- Covers the front of an electronic pipette, framing its display window and five keys.
- Datum: x = 0 on the centre line, y up the face, mm.
- Recess in the housing: 1 deep, with a flat floor. Its edge runs 0.1 outside curves through (0, -0.6), (±14.5, 3.2), (±17.9, 29) and (±18.6, 55.5); the top is straight, the corners have 3.2 radius.
- Display opening in that floor: 31.4 × 13, centred at (0, 41.6). A clear window, 1 thick, is bonded over it and cut to suit the panel.
- Rubber keys, standing 1 proud and pressed 0.2: two D shapes 11.4 × 7.3 at (0, 19.6) and (0, 10.4), flat sides facing; two D shapes 13.8 × 6.2, upright, at (±10.7, 15), flat sides inward; one 4.8 round at (-13.3, 27.7).
- Keys take up to 3.5 N. Wiped with 70% ethanol.
- 10,000 a year.

Bonded flat in its recess, the panel carries almost no load, so it can be a 1 mm plate that ends flush with the housing. It is injection moulded in ABS, which bonds readily.

The key holes leave 0.26 to 0.29 mm round each key, so a key that rocks as it is pressed doesn't rub. The bars between the middle and side keys are about 1.4 mm wide. The narrowest web, between the round key and the window, is 0.8 mm. Both are acceptable because the recess's floor backs them.

The window's opening starts at y = 31.2 and follows the panel's outline 1.3 mm inside it. The opening is also wider than the display's, which leaves the window over 1 mm of floor at each side to be bonded on.

The outer edge narrows toward the front and the holes widen, so the panel leaves a plain two-part mould that parts at its back.

CAD program (build123d, mm):

```python
"""Face panel."""

from build123d import *

FACE_WALL = 2.4
PANEL_T, PANEL_TOP, PANEL_RIM, WINDOW_FOOT = 1, 55.5, 1.4, 31.3
KEYS_Y = 15
KEY_SHAPES = {"arrow": (11.2, 7.7), "side": (15.2, 6.6), "power": (5.2, 0)}  # chord and height of a D, or a diameter
KEYS = {"up": ("arrow", 0, KEYS_Y + 4.6, 0), "down": ("arrow", 0, KEYS_Y - 4.6, 180), "back": ("side", -10.7, KEYS_Y, 90),
        "enter": ("side", 10.7, KEYS_Y, -90), "power": ("power", -13.3, 27.7, 0)}


def drawn(outline, start, end, draft=1):
    """A flat outline carried from one depth to another, shrinking by the draft."""
    face = Pos(0, 0, -start) * outline.face()
    return Solid.extrude_taper(face if (face.normal_at().Z > 0) == (end < start) else -face, Vector(0, 0, start - end), draft)


def panel_outline(grow=0):
    with BuildSketch() as outline:
        with BuildLine():
            ThreePointArc((-14.5, 3.2), (0, -0.6), (14.5, 3.2))
            ThreePointArc((14.5, 3.2), (17.9, 29), (18.6, PANEL_TOP))
            Line((18.6, PANEL_TOP), (-18.6, PANEL_TOP))
            ThreePointArc((-18.6, PANEL_TOP), (-17.9, 29), (-14.5, 3.2))
        make_face()
        fillet(outline.vertices(), 3.2)
        if grow:
            offset(amount=grow)
    return outline.sketch


def window_outline(grow=0):
    with BuildSketch() as outline:
        add(panel_outline(grow - PANEL_RIM))
        split(bisect_by=Plane.XZ.offset(grow - WINDOW_FOOT), keep=Keep.BOTTOM)
        fillet(outline.vertices().group_by(Axis.Y)[0], 1.6 + grow)
    return outline.sketch


def key_outline(kind, grow=0):
    chord, high = KEY_SHAPES[kind]
    with BuildSketch() as outline:
        if high:
            with BuildLine():
                bow = ThreePointArc((chord / 2, -high / 2), (0, high / 2), (-chord / 2, -high / 2))
                Line(bow @ 1, bow @ 0)
            make_face()
            fillet(outline.vertices(), 1.5)
        else:
            Circle(chord / 2)
        if grow:
            offset(amount=grow)
    return outline.sketch


KEY_PLACES = {name: Location((x, y), turn) for name, (_, x, y, turn) in KEYS.items()}


def key_holes():
    return [KEY_PLACES[name] * drawn(key_outline(kind), FACE_WALL + 0.5, -1, -1) for name, (kind, *_) in KEYS.items()]


with BuildPart() as panel:
    add(drawn(panel_outline(), PANEL_T, 0))
    add([drawn(window_outline(0.1), PANEL_T, -1, -1), *key_holes()], mode=Mode.SUBTRACT)

result = panel.part
```
